Half of a robot car's gearbox, 6,000 a year, carries the motor on its back and one end of both gear axles inside. In mm from the output axis and the back face, a shaft tail turns on the axis, 3.9 thick at height 11 and narrowing 0.6° a side toward the face, under a gear at 5.15; a still 1.5 pin stands 11.25 ahead, ending at 1.2, under a gear at 2.6; M3 bolts pass 13 behind at ±6.5, the other half meets it at 8, and the decks, 22.5 apart, have 4.15 dowel holes 14 ahead. The motor, 19.25 ahead, is 20.1 high and 15.1 across flats, with a 6.1 × 1.6 boss, a 5.8 pinion and a 9.4 shaft that must end below a gear at 7.95; its strap has windows 4 wide that catch 3.25 behind the face, and teeth load the axles with up to 11 N.

Bearings, motor seat and fixings all have to hold their places to one another, so they are moulded as one piece in ABS, with a 1.6 floor, 1.4 side walls and 1° of draft.

A drafted bore, 0.1 over the tail, is the shaft's bearing; its boss stops at 5.05, so the gear on it has 0.1 end play. The pin's boss stops at 2.5 for the same reason. Its blind hole is 1.54 wide and leaves 0.3 past the pin's end.

A seat 2.1 high sets the motor back, so its shaft ends at 9.4 − 2.1 = 7.3, under the gear at 7.95. The 6.2 hole centres the boss and lets the 5.8 pinion through. Two cheeks 9.5 deep hold the motor's flats against its torque. Each has a sloped lug, 3.6 wide, for the strap.

Half of each 4 mm dowel is moulded on. Peg holes and pilots for 2.2 tapping screws take the other half.

The model, in CadQuery:

```python
"""Inner case."""

import math
import cadquery as cq

DECK_GAP = 22.5  # the gearboxes fill it
M3_CLEAR = 3.4
PIN_DRAFT = 0.6
MODULE = 0.5
STAGES = [(9, 23, 0.4), (11, 34, 0.4), (14, 31, 0.25), (12, 33, 0.3)]  # pinion, wheel, profile shift
PIN_X = -MODULE * sum(STAGES[3][:2]) / 2
MOTOR_X = PIN_X - MODULE * sum(STAGES[0][:2]) / 2
END_PLAY, RUN_PLAY = 0.1, 0.1  # the centres of a mesh move 0.17 at most: its contact ratio stays over 1, and its tips clear the roots
LEAD_IN = 0.3
FIRST_Z = (2.6, 4.7, 7.85)
SECOND_Z = (5.15, 7.45, 10.9)
OUTPUT_Z = (11, 13.6, 13.85)
PIN_D = 1.5
PIN_Z = 1.2
PIN_END_ROOM = 0.3
PIN_PLAY = 0.04
PIN_BOSS_D = 4.1
TAIL_D = 3.9
BOX_T, BOX_WALL, BOX_SIDE, BOX_DRAFT, BOX_CORNER, BOX_BLEND = 16, 1.6, 1.4, 1, 2.5, 0.8
DOWEL_X, DOWEL_D, DOWEL_L = -14, 4, 2  # a moulded dowel in each deck aims the axle
BOX_FRONT, BOX_REAR = -28.5, 17
BOX_SPLIT = BOX_T / 2
BOLT_X, BOLT_Y, BOLT_BOSS_D = 13, 6.5, 6
CASE_SCREW_X = -20
CASE_SCREW_Y = 7.8
CASE_BOSS_D = 5.2
PEG_X, PEG_Y, PEG_D, PEG_L, PEG_BOSS_D = -6.5, 9.5, 1.4, 2, 3.4
CRADLE_H, CRADLE_WALL, CRADLE_GAP, CRADLE_PLAY = 9.5, 1.4, 10, 0.1
SEAT_D, SEAT_H = 9.4, 2.1  # sets the motor back, so that its shaft ends under the third gear
LUG_W, LUG_OUT, LUG_Z, LUG_L = 3.6, 0.8, -3.5, 3
MOTOR_D = 20.1
MOTOR_FLAT = 15.1
MOTOR_BOSS_D = 6.1
CRADLE_X = MOTOR_FLAT / 2 + CRADLE_PLAY + CRADLE_WALL  # outer face of a cheek from the motor's axis
UP, DOWN = 1, -1
SIDES = (-1, 1)  # toward one deck and toward the other


def pair(x, y):
    return [(x, s * y) for s in SIDES]


def lead_in(d, place, way, size=LEAD_IN):
    """What a chamfer takes from the mouth of a hole that runs up or down from its place."""
    cone = cq.Solid.makeCone(d / 2 + size, d / 2 - 0.1, size + 0.1, cq.Vector(*place), cq.Vector(0, 0, way))
    return cq.Workplane(obj=cone)


def drafted(d, length, points, z):
    """Pins or cored holes that are d wide at their root and narrow along their length, down from z."""
    return cq.Workplane(origin=(0, 0, z)).pushPoints(points).circle(d / 2).extrude(-length, taper=PIN_DRAFT)


def box_outline(inset=0.0):
    outline = (
        cq.Sketch()
        .rect(BOX_REAR - BOX_FRONT - 2 * inset, DECK_GAP - 2 * inset)
        .vertices()
        .fillet(BOX_CORNER - inset)
    )
    return cq.Workplane(origin=((BOX_FRONT + BOX_REAR) / 2, 0, BOX_SPLIT)).placeSketch(outline)


def box_room():
    """The room for the gears in the half below the split."""
    split = cq.Workplane(origin=(0, 0, BOX_SPLIT))
    blank = box_outline(BOX_SIDE).extrude(-1)
    for x, y, d in ((CASE_SCREW_X, CASE_SCREW_Y, CASE_BOSS_D), (PEG_X, PEG_Y, PEG_BOSS_D)):
        blank = blank.cut(
            cq.Workplane(origin=(0, 0, BOX_SPLIT)).pushPoints(pair(x, y + d)).slot2D(3 * d, d, 90).extrude(-1)
        )
    blank = blank.cut(
        split.pushPoints(pair(BOLT_X + BOLT_BOSS_D, BOLT_Y + BOLT_BOSS_D))
        .rect(3 * BOLT_BOSS_D, 3 * BOLT_BOSS_D)
        .extrude(-1)
        .edges("|Z")
        .fillet(BOLT_BOSS_D / 2 - 0.8)
    )
    return (
        blank.faces(">Z")
        .wires()
        .toPending()
        .offset2D(-BOX_BLEND)  # in and out again: rounds the corners between bosses and wall
        .offset2D(BOX_BLEND)
        .extrude(-(BOX_SPLIT - BOX_WALL), combine=False, taper=BOX_DRAFT)
        .faces("<Z")
        .edges()
        .fillet(BOX_BLEND / 2)
    )


def box_half():
    end = DECK_GAP / 2 + DOWEL_L
    dowels = (  # its half of both dowels
        cq.Workplane(origin=(DOWEL_X, 0, BOX_SPLIT))
        .polyline(
            [
                (0, -end),
                (DOWEL_D / 2 - 0.5, -end),
                (DOWEL_D / 2, -end + 0.5),
                (DOWEL_D / 2, end - 0.5),
                (DOWEL_D / 2 - 0.5, end),
                (0, end),
            ]
        )
        .close()
        .revolve(180, (0, 0), (0, 1))
    )
    return (
        box_outline()
        .extrude(-BOX_SPLIT, taper=BOX_DRAFT)
        .union(dowels)
        .cut(box_room())
        .cut(drafted(M3_CLEAR, BOX_SPLIT, pair(BOLT_X, BOLT_Y), BOX_SPLIT))
    )


def cheek_section(z, inset=0.0):
    """The outline of one cheek of the motor's cradle."""
    gap = CRADLE_GAP / 2 + inset
    inner, outer = MOTOR_FLAT / 2 + CRADLE_PLAY + inset, CRADLE_X - inset
    inner_r = MOTOR_D / 2 + CRADLE_PLAY + inset
    outer_r = MOTOR_D / 2 + CRADLE_PLAY + CRADLE_WALL - inset

    def on_arc(r, x, side):
        return x, side * math.sqrt(r**2 - x**2)

    return (
        cq.Workplane(origin=(MOTOR_X, 0, z))
        .moveTo(*on_arc(outer_r, gap, -1))
        .threePointArc(on_arc(outer_r, (gap + outer) / 2, -1), on_arc(outer_r, outer, -1))
        .lineTo(*on_arc(outer_r, outer, 1))
        .threePointArc(on_arc(outer_r, (gap + outer) / 2, 1), on_arc(outer_r, gap, 1))
        .lineTo(*on_arc(inner_r, gap, 1))
        .threePointArc(on_arc(inner_r, (gap + inner) / 2, 1), on_arc(inner_r, inner, 1))
        .lineTo(*on_arc(inner_r, inner, -1))
        .threePointArc(on_arc(inner_r, (gap + inner) / 2, -1), on_arc(inner_r, gap, -1))
        .close()
        .val()
    )


case = box_half()

# the second gear rests on this bearing
bearing = cq.Solid.makeCone(
    TAIL_D / 2 + 1.5, TAIL_D / 2 + 1.4, SECOND_Z[0] - END_PLAY - BOX_WALL, cq.Vector(0, 0, BOX_WALL)
)
case = (
    case.union(cq.Workplane(obj=bearing))
    .cut(drafted(TAIL_D + RUN_PLAY, OUTPUT_Z[0], [(0, 0)], OUTPUT_Z[0]))
    .cut(lead_in(TAIL_D, (0, 0, SECOND_Z[0] - END_PLAY), DOWN))
)

# the first gear rests on this boss
boss_top = (PIN_X, 0, FIRST_Z[0] - END_PLAY)
case = (
    case.union(cq.Workplane(origin=boss_top).circle(PIN_BOSS_D / 2).extrude(-(FIRST_Z[0] - END_PLAY - BOX_WALL)))
    .cut(
        cq.Workplane(origin=boss_top)
        .circle((PIN_D + PIN_PLAY) / 2)
        .extrude(-(FIRST_Z[0] - END_PLAY - PIN_Z + PIN_END_ROOM))
    )
    .cut(lead_in(PIN_D + PIN_PLAY, boss_top, DOWN))
)

# pilots for 2.2 tapping screws
case = case.cut(drafted(1.8, BOX_SPLIT - 1, pair(CASE_SCREW_X, CASE_SCREW_Y), BOX_SPLIT))
case = case.cut(
    cq.Workplane(origin=(0, 0, BOX_SPLIT))
    .pushPoints(pair(PEG_X, PEG_Y))
    .circle(PEG_D / 2 + 0.05)
    .extrude(-(PEG_L + 0.4))
)

case = (
    case.union(drafted(SEAT_D, SEAT_H, [(MOTOR_X, 0)], 0))
    .cut(
        cq.Workplane(origin=(MOTOR_X, 0, 0))
        .circle((MOTOR_BOSS_D + CRADLE_PLAY) / 2)
        .extrude(SEAT_H + 1, both=True)
    )
    .cut(lead_in(MOTOR_BOSS_D + CRADLE_PLAY, (MOTOR_X, 0, -SEAT_H), UP))
)

# the motor's cradle
cheek = cq.Solid.makeLoft(
    [cheek_section(0), cheek_section(-CRADLE_H, CRADLE_H * math.tan(math.radians(BOX_DRAFT * 0.6)))], True
)
lug = (  # lugs for the strap
    cq.Workplane("XZ", origin=(MOTOR_X, 0, 0))
    .polyline(
        [
            (CRADLE_X - 0.5, LUG_Z),
            (CRADLE_X - 0.5, LUG_Z - LUG_L),
            (CRADLE_X - 0.1, LUG_Z - LUG_L),
            (CRADLE_X + LUG_OUT, LUG_Z - 0.6),
            (CRADLE_X + LUG_OUT, LUG_Z),
        ]
    )
    .close()
    .extrude(LUG_W / 2, both=True)
)
cradle_side = cq.Workplane(obj=cheek).union(lug)
case = case.union(cradle_side).union(cradle_side.mirror("YZ", (MOTOR_X, 0, 0)))

result = case
```
